Design a turbomolecular pump's bladed rotor: about 400 l/s through a 128 mm throat, exhausting at about 15 mbar. It spins at 60,000 rpm, clockwise from above, up to 90 C. 2,000 yearly.

Heights are from the pump's feet. The surrounding bore is 127, up to 180. At the bottom, it drags gas along grooves in the base's top (72) and in plates at 74.5 to 80.5 and 83 to 89, bored 60; leave 0.4 above these, 0.6 under plates. Stator rows start at 123.4, 130.4 and 137.4 (2.5 tall, bore 64), then 144.4, 155.4 and 166.4 (3.4 tall, bore 52); leave 0.9. Plates and stator rows are split into halves, which go in from the sides.

A 14.035 shaft shrinks in from 72.4 to 120. A 34.08 magnet carrier shrinks in from the top, its magnets starting at 158.35. A fixed post, 22 across, hangs inside to 154.5. Balance screws enter through a side port near 112. Milling cutters: 2 mm minimum.

Speed makes the rotor's own pull the main load, so it is one piece of wrought 7075-T6, without joints between its rows that could shift its balance. It is turned, honed, then milled on five axes from the rim.

- **Diameter:** 125 mm leaves 1 mm at the tips, which run at 0.0625 x 6,283 = 393 m/s.
- **Rows:** seven. The top one is 9 mm high at 38 degrees and the next two 5.5 mm at 32, for pumping speed: about 365 l/s by estimate, short of the 400 asked. Four of 2.5 mm at 24 degrees give compression.
- **Top blades:** of even thickness they would pull 2,810 x 6,283² x (0.0625² - 0.024²) / 2 = 185 MPa at the root. They taper from about 1 mm to 0.4 mm to cut this.
- **Cutter:** the tightest row, 36 blades at root radius 40, leaves 6.98 x sin 24° - 0.6 = 2.2 mm.
- **Discs:** three, 120 x 1.5 mm, fit the given gaps.
- **Waist:** 32 mm across, with eight M3 balance holes at 111.5.

The part in CadQuery (millimetres):

```python
"""Rotor."""

from math import radians, sin
import cadquery as cq

INTERSTAGE_ANGLE = 45
SPIGOT_Z = 72
DISC_R, DISC_T, DISC_GAP, DISCS = 60, 1.5, 0.4, 3
DISC_LIFT = 0.2  # more room above each disc: the preload lifts the rotor on its support, and the lowest disc dishes upward at speed
PLATE_T = 6
DRAG_SPACER = DISC_T + 2 * DISC_GAP + DISC_LIFT
DRAG_PITCH = PLATE_T + DRAG_SPACER
DISC_Z = [SPIGOT_Z + DISC_GAP + i * DRAG_PITCH for i in range(DISCS)]
TIP_R = 62.5
CORE_R = 24
WAIST_R = 16
ROWS_Z = 120
ROWS = 3 * [(40, 2.5, 36, 24, 4.5)] + [(40, 2.5, 36, 24, 5.5)] + 2 * [(30, 5.5, 32, 32, 5.5)] + [(CORE_R, 9, 26, 38, 0)]
BLADE_T = 6 * [(0.6, 0.6)] + [(1, 0.4)]  # at root and tip; the wide top blades taper, to bear their pull and twist at speed
ROW_Z = [ROWS_Z + sum(row[1] + row[4] for row in ROWS[:i]) for i in range(len(ROWS) + 1)]
WAIST_Z = ROW_Z[3]  # the hub is slim up to the last short row
BALANCE_Z = 111.5
BALANCE_HOLES = 8
BALANCE_D = 3
POST_FOOT_Z = 156.5
OUTER_MAGNET_R = (12.5, 16)
CARRIER_SEAT_R = 17
DISC_SPRING_H = 0.8
PRELOAD_OFFSET = 0.25
INNER_Z = POST_FOOT_Z + 2 * DISC_SPRING_H
OUTER_Z = INNER_Z + PRELOAD_OFFSET  # set a little high, the outer stack pulls on the ball bearing with 30 N, and harder as the rotor warms
POCKET_Z = 153
SHAFT_R = 7


def band(r0, r1, z0, z1):
    return cq.Workplane("XY", origin=(0, 0, z0)).circle(r1).circle(r0).extrude(z1 - z0)


ROTOR_POCKET = [(CARRIER_SEAT_R + 0.3, ROW_Z[-1]), (CARRIER_SEAT_R, ROW_Z[-1] - 1), (CARRIER_SEAT_R, OUTER_Z - 0.1),
                (OUTER_MAGNET_R[0], OUTER_Z - 0.1), (OUTER_MAGNET_R[0], POCKET_Z), (SHAFT_R, POCKET_Z)]


def rotor_blade(root, h, angle, root_t, tip_t):
    """A flat blade along X; its leading, clockwise edge is the high one."""
    return (
        cq.Workplane("XY")
        .transformed(offset=(0, 0, h / 2), rotate=(90 - angle, 0, 0))
        .polyline([(root - 2, -root_t / 2), (TIP_R + 1, -tip_t / 2), (TIP_R + 1, tip_t / 2), (root - 2, root_t / 2)])
        .close()
        .extrude(h / sin(radians(angle)), both=True)
        .intersect(cq.Workplane("XY").circle(TIP_R).extrude(h))
    )


rotor = (
    cq.Workplane("XZ")
    .polyline([(SHAFT_R, DISC_Z[0]), (WAIST_R, DISC_Z[0]), (WAIST_R, WAIST_Z), (CORE_R, WAIST_Z), (CORE_R, ROW_Z[-1]), *ROTOR_POCKET])
    .close()
    .revolve(360, (0, 0), (0, 1))
)
for z in DISC_Z:
    rotor = rotor.union(band(WAIST_R, DISC_R, z, z + DISC_T))
for z, row in zip(ROW_Z, ROWS[:-1]):
    rotor = rotor.union(band(WAIST_R if z < WAIST_Z else CORE_R, row[0], z, z + row[1]))
for z, (root, h, blades, angle, gap), thickness in zip(ROW_Z, ROWS, BLADE_T):
    blade = rotor_blade(root, h, angle, *thickness).val()
    rotor = rotor.union(
        cq.Workplane("XY", origin=(0, 0, z))
        .polarArray(0, 0, 360, blades)
        .eachpoint(lambda loc: blade.moved(loc), True)
    )

balance_hole = cq.Workplane("YZ", origin=(WAIST_R, 0, 0)).circle(BALANCE_D / 2).extrude(-2 * BALANCE_D).val()
waist_holes = (
    cq.Workplane("XY", origin=(0, 0, BALANCE_Z))
    .polarArray(0, INTERSTAGE_ANGLE, 360, BALANCE_HOLES)
    .eachpoint(lambda loc: balance_hole.moved(loc), True)
)  # reached through the interstage port

result = rotor.cut(waist_holes)
```
